A servo motor needs a body that joins its two end shields, holds its stator and carries off the heat, at up to 90 °C and 14.3 N m; 20,000 are needed a year. Measured from the motor's mounting face, the shields meet it at 18 and 94 mm, with 125 mm O-ring spigots that reach to 29.5 and 89 and four M6 screws an end, at (38.5, -57) mm from the axis, seen from the rear with X toward the connector base, and at quarter turns; the steel core, 122.2 mm across, lies from 31 to 79, with a 4 mm locating pin at 72, 15.8 off centre toward +Y. On one side a sealed connector base, 40 long and 46 wide (50 over its screw feet), is centred at 72, with M3 screws 11.5 along and 20.5 across from there, an M4 earth screw 14.5 off centre, opposite the pin, and an 8 mm lead passage at 83.5; everything stays within 130 mm square, clear of M8 heads on a 145 mm circle.

The outline is the same from end to end, so it is extruded in 6063-T6 and sawn to 76 mm. The hollowed corners for the M8 heads then need no milling.

The bore is 122 mm, 0.2 tight on the core. Aluminium outgrows steel by 0.0014 mm a kelvin here, so about 0.1 is left at 90 °C and heat still crosses the joint. A shoulder 1 mm wide at 79 stops the core. Both ends are bored to 125 with a lead-in for the O-ring.

Each side has grooves 5 mm deep. On the connector side the inner pair, 23 mm off centre, is left out, because it would run under the edge of the 46 mm base. Between a groove and the 125 bore, 1.6 mm of wall remains.

The M3 holes are 6.1 deep and stop 1.0 mm short of the core's bore, so they stay blind.

The model, in CadQuery:

```python
"""Housing."""

import cadquery as cq

FRAME = 130
SIDE_W, SIDE_R, HOLLOW_R = 87, 4, 7.5  # a side between the hollowed corners
FRONT_JOINT = 18
REAR_JOINT = 94
TIE_AT = (38.5, -57)  # one of the four shield screws; the others lie a quarter turn on
TIE_THREAD, TIE_DRILL = 15, 18
GROOVE_W, GROOVE_DEPTH, GROOVE_FIRST, GROOVE_PITCH, GROOVES = 4, 5, 23, 5.8, 3
TAP_DRILL = {3: 2.5, 4: 3.3, 6: 5}
SPIGOT_D = 125
REAR_BORE = 120
REAR_SPIGOT_Z = 89
STATOR_D = 122
NOTCH_Y = 15.8
DOWEL_D = 4
CORE_Z = 31
SHEET_T = 0.5
SHEETS = 96
CORE_L = SHEET_T * SHEETS
CORE_END = CORE_Z + CORE_L
POWER_Z = 72
FLUTE_X = 11.5
FLUTE_Y = 20.5
PEDESTAL_THREAD, PEDESTAL_DRILL = 5.3, 6.1
BUSH_Z = 83.5
BUSH_HOLE = 8
EARTH_Y = 14.5


def quarter_turns(x, y):
    return [(x, y), (-y, x), (-x, -y), (y, -x)]


TIES = quarter_turns(*TIE_AT)
BUSH_AT = (BUSH_Z - POWER_Z, 0)


def side_plane(x, z):
    """On the receptacles' side, looking out: its X runs to the rear."""
    return cq.Workplane(cq.Plane((x, 0, z), (0, 0, 1), (1, 0, 0)))


def front_plane(z):
    """Looking forward, with X as it is and Y turned round."""
    return cq.Workplane(cq.Plane((0, 0, z), (1, 0, 0), (0, 0, -1)))


def flipped(places):
    return [(x, -y) for x, y in places]


def reach(edge):
    """How far an edge lies from the axis, along X or Y: the lesser and the greater."""
    c = edge.Center()
    return sorted((abs(c.x), abs(c.y)))


def frame():
    """The square with its corners hollowed for the mounting bolts."""
    length = REAR_JOINT - FRONT_JOINT
    base = cq.Workplane("XY", origin=(0, 0, FRONT_JOINT))
    return (
        base.rect(FRAME, SIDE_W).extrude(length)
        .union(base.rect(SIDE_W, FRAME).extrude(length))
        .edges("|Z").filter(lambda e: reach(e)[1] > FRAME / 2 - 1).fillet(SIDE_R)
        .edges("|Z").filter(lambda e: reach(e)[1] < SIDE_W / 2 + 1).fillet(HOLLOW_R)
    )


def housing_section():
    """The extruded section. The receptacles' side lacks its inner grooves, where the pedestal seals."""
    body = frame()
    for side in range(4):
        places = [
            (FRAME / 2, way * (GROOVE_FIRST + k * GROOVE_PITCH))
            for k in range(0 if side else 1, GROOVES)
            for way in (1, -1)
        ]
        body = body.cut(
            cq.Workplane("XY", origin=(0, 0, FRONT_JOINT))
            .transformed(rotate=(0, 0, 90 * side))
            .pushPoints(places)
            .slot2D(2 * GROOVE_DEPTH, GROOVE_W)
            .extrude(REAR_JOINT - FRONT_JOINT)
        )
    return (
        body.edges("|Z")
        .filter(lambda e: abs(reach(e)[1] - FRAME / 2) < 1e-4 and reach(e)[0] < SIDE_W / 2 - SIDE_R - 1)
        .fillet(0.5)
    )


def housing_bore_path():
    """A register at each end, which leads its O-ring in; between them the stator's seat and shoulder."""
    register, seat, shoulder = SPIGOT_D / 2, STATOR_D / 2, REAR_BORE / 2
    front, rear = CORE_Z - 0.3, REAR_SPIGOT_Z - 0.5
    return [
        (register + 0.4, FRONT_JOINT),
        (register, FRONT_JOINT + 1),
        (register, front),
        (seat + CORE_Z - front, front),
        (seat, CORE_Z),
        (seat, CORE_END),
        (shoulder, CORE_END),
        (shoulder, rear),
        (register, rear),
        (register, REAR_JOINT - 0.8),
        (register + 0.4, REAR_JOINT),
    ]


bore = (
    cq.Workplane("XZ")
    .polyline([(0, FRONT_JOINT), *housing_bore_path(), (0, REAR_JOINT)])
    .close()
    .revolve(360, (0, 0, 0), (0, 1, 0))
)
side = side_plane(FRAME / 2, POWER_Z)

result = (
    housing_section()
    .cut(bore)
    # the shields' screws
    .copyWorkplane(front_plane(FRONT_JOINT))
    .pushPoints(flipped(TIES))
    .cboreHole(TAP_DRILL[6], 6, TIE_THREAD, TIE_DRILL)
    .copyWorkplane(cq.Workplane("XY", origin=(0, 0, REAR_JOINT)))
    .pushPoints(TIES)
    .cboreHole(TAP_DRILL[6], 6, TIE_THREAD, TIE_DRILL)
    # the pedestal's screws
    .copyWorkplane(side)
    .rarray(2 * FLUTE_X, 2 * FLUTE_Y, 2, 2)
    .cboreHole(TAP_DRILL[3], 3, PEDESTAL_THREAD, PEDESTAL_DRILL)
    .copyWorkplane(side).pushPoints([(0, EARTH_Y)]).hole(4, 8)  # M4 for the earth lug
    .copyWorkplane(side).pushPoints([BUSH_AT]).hole(BUSH_HOLE, 8)  # the way for the phase leads
    .copyWorkplane(side).pushPoints([(0, -NOTCH_Y)]).hole(DOWEL_D, 8)  # for the stator's pin
)
```
